Inside the front wheel of a rubber track, two 6204 ball bearings (20 × 47 × 14 mm) must stand exactly 38 mm apart on a plain 20 mm axle. Design what keeps them apart. The wheel turns round it with a bore of 41 mm; the piece itself stands still with the bearings' inner rings, whose shoulders are about 28.6 mm in diameter. On a cross slope the track pushes the wheel sideways with up to 500 N. Lip seals keep mud out, but condensation gets in. Two are fitted to each robot, 40 a year.

A plain tube between the inner rings is enough, and only its length needs care: too short or too long, and the bearings no longer match their seats in the wheel. It is turned from stainless 304 and parted off at 38 mm. Stainless needs no plating, which would add to that length, and it doesn't rust where nobody can see it.

The outside is 27 mm. That bears on most of the inner ring's face but stays below its 28.6 mm shoulder, so it can't touch seal or outer ring, and it leaves 7 mm to the turning wheel. The 20.2 mm bore slides over the axle without locating on it.

The smaller end face, inside its chamfers, has 193 mm². The inner ring's own rounded corner, up to 1.5 mm wide, leaves about 124 mm² of that in contact, from 23 to 26.2 mm in diameter, so 500 N makes about 4 MPa, which is little for either steel. A 0.4 mm chamfer breaks the outer and inner edges of one end.

The part in CadQuery (millimetres):

```python
"""Axle sleeve."""

import cadquery as cq

wheel_w = 80
axle_d = 20
wheel_bearing_w = 14
collar_d = 25
seal_w = 7
between_bearings = wheel_w - 2 * (wheel_bearing_w + seal_w)


def bush(outside, bore, length):
    return (
        cq.Workplane("XY")
        .circle(outside / 2)
        .circle(bore / 2)
        .extrude(length)
        .faces(">Z")
        .edges()
        .chamfer(0.4)
    )


result = bush(collar_d + 2, axle_d + 0.2, between_bearings)
```
